This part joins a 300 W servo motor to a strain wave reducer inside a robot's shoulder barrel of Ø107 bore. The datum is the reducer's rear face, which has a recess Ø80 and 2 mm deep, eight M5 screws on Ø96 that run on into the barrel, and two M4 threads on the same circle. The motor has a Ø50 pilot 2.5 mm high, four M5 screws on Ø70, and an 11 mm shaft whose shoulder stands 10 mm ahead of its face and must end 1 mm inside the reducer. Grease must vent from the reducer to a port in the barrel's wall, 3.5 mm behind the datum and 35° clockwise from one M4 thread, seen from the reducer's side. The reducer's reaction peaks at 176 N m. Motor and reducer are handled as one unit before fitting. Plan for 300 a year.

The shaft's shoulder sets the thickness: 10 − 1 = 9 mm between motor face and reducer. The part is a disc turned from C45. A Ø79.96 spigot, 1.8 mm high, centres it in the reducer's recess, and a Ø50 recess on the other side takes the motor's pilot. The outside is Ø106.8, so it slides into the barrel.

The eight M5 pass through it and clamp it between reducer and casting. At 6 kN each and a friction of 0.15 they hold 8 × 6,000 × 0.15 × 0.048 = 346 N m, about twice the peak. The motor's M5 threads are cut right through the disc. Two counterbored holes take M4 screws that keep disc and reducer together until the drive is in its barrel.

The vent is two drilled holes that meet: one goes in from the spigot's face at 30 mm radius, the other from the rim at the port's angle.

CAD program (FreeCAD, mm):

```python
"""Shoulder adapter."""

import FreeCAD as App
import Part
from FreeCAD import Vector

CLEAR = {2.5: 2.9, 3: 3.4, 4: 4.5, 5: 5.5, 6: 6.6, 8: 9}
LEAD_IN = 0.5
PILOT_PLAY = 0.04
GREASE_WAY = 3
GEAR_25 = dict(flange_d=107, pcd=96, n=8, m=5, recess_d=80, shaft_d=11)
SPIGOT = 1.8
MOTOR_300 = dict(pcd=70, m=5, pilot_d=50)
ADAPTER_T = 9
GREASE_Z = -3.5  # the grease ways in the adapters, from the reducer's rear face
SHOULDER_VENT = (-35, 30)
FLIP = App.Placement(Vector(0, 0, 0), App.Rotation(Vector(1, 0, 0), 180))
TO_X = App.Placement(Vector(0, 0, 0), App.Rotation(Vector(0, 1, 0), 90))


def up(z):
    return App.Placement(Vector(0, 0, z), App.Rotation())


def spoke(r, angle):
    turn = App.Rotation(Vector(0, 0, 1), angle)
    return App.Placement(turn.multVec(Vector(r, 0, 0)), turn)


def circle_of(r, n, phase=0):
    return [spoke(r, phase + 360 * k / n) for k in range(n)]


def at(face, pattern):
    return [face * spot for spot in pattern]


def housing_holes(gear):
    return circle_of(gear["pcd"] / 2, gear["n"], 180 / gear["n"])


def retaining_holes(gear):
    """For the two screws that keep reducer and adapter together until the drive is in its barrel."""
    return circle_of(gear["pcd"] / 2, 2)


def motor_holes(motor):
    return circle_of(motor["pcd"] / 2, 4, 45)


def holes(places, d, depth):
    drill = Part.makeCylinder(d / 2, depth, Vector(0, 0, -depth))
    return [drill.transformed(place.toMatrix()) for place in places]


def sunk(places, m, depth, sink):
    """Clearance holes with a counterbore for a cap screw."""
    return holes(places, CLEAR[m], depth) + holes(places, 2 * m, sink)


def radial(r, angle, z):
    """A face that looks away from the z axis."""
    return up(z) * spoke(r, angle) * TO_X


def half_section(points):
    """The section of a round piece: (r, z), with a chamfer as a third figure."""
    corners = [Vector(p[0], 0, p[1]) for p in points]
    outline = []
    for i, p in enumerate(points):
        corner = corners[i]
        if len(p) == 3:
            for other in (corners[i - 1], corners[(i + 1) % len(corners)]):
                way = (other - corner).normalize()
                outline.append(corner + way * p[2])
        else:
            outline.append(corner)
    return Part.Face(Part.makePolygon(outline + outline[:1]))


def adapter_profile(gear, motor, d, play=0.2, gap=6):
    bore, pilot, spigot = gear["shaft_d"] / 2 + gap, motor["pilot_d"] / 2, (gear["recess_d"] - PILOT_PLAY) / 2
    r = (d - play) / 2
    return [(bore, 3 - ADAPTER_T), (pilot, 3 - ADAPTER_T), (pilot, -ADAPTER_T, LEAD_IN), (r, -ADAPTER_T, 0.8), (r, 0, LEAD_IN), (spigot, 0), (spigot, SPIGOT, LEAD_IN), (bore, SPIGOT)]


SHOULDER_ADAPTER = adapter_profile(GEAR_25, MOTOR_300, GEAR_25["flange_d"])
RETAINING_SINK = 4.4


def grease_way(d, angle, r):
    """Two holes that meet, from the wave generator's bearing to the rim of an adapter, as (place, diameter, depth)."""
    return [(up(SPIGOT) * spoke(r, angle), GREASE_WAY + 1, SPIGOT - GREASE_Z + 2), (radial(d / 2, angle, GREASE_Z), GREASE_WAY, d / 2 - r)]


profile = SHOULDER_ADAPTER
gear = GEAR_25
motor = MOTOR_300
vent = SHOULDER_VENT

adapter = half_section(profile).revolve(Vector(0, 0, 0), Vector(0, 0, 1), 360)
drills = holes(housing_holes(gear), CLEAR[gear["m"]], ADAPTER_T)
drills += holes(at(up(SPIGOT), motor_holes(motor)), motor["m"], ADAPTER_T + SPIGOT)
drills += sunk([spot * up(-ADAPTER_T) * FLIP for spot in retaining_holes(gear)], 4, ADAPTER_T, RETAINING_SINK)
for place, d, depth in grease_way(gear["flange_d"], *vent):
    drills += holes([place], d, depth)
for drill in drills:
    adapter = adapter.cut(drill)

result = adapter.removeSplitter()
Part.show(result)
```
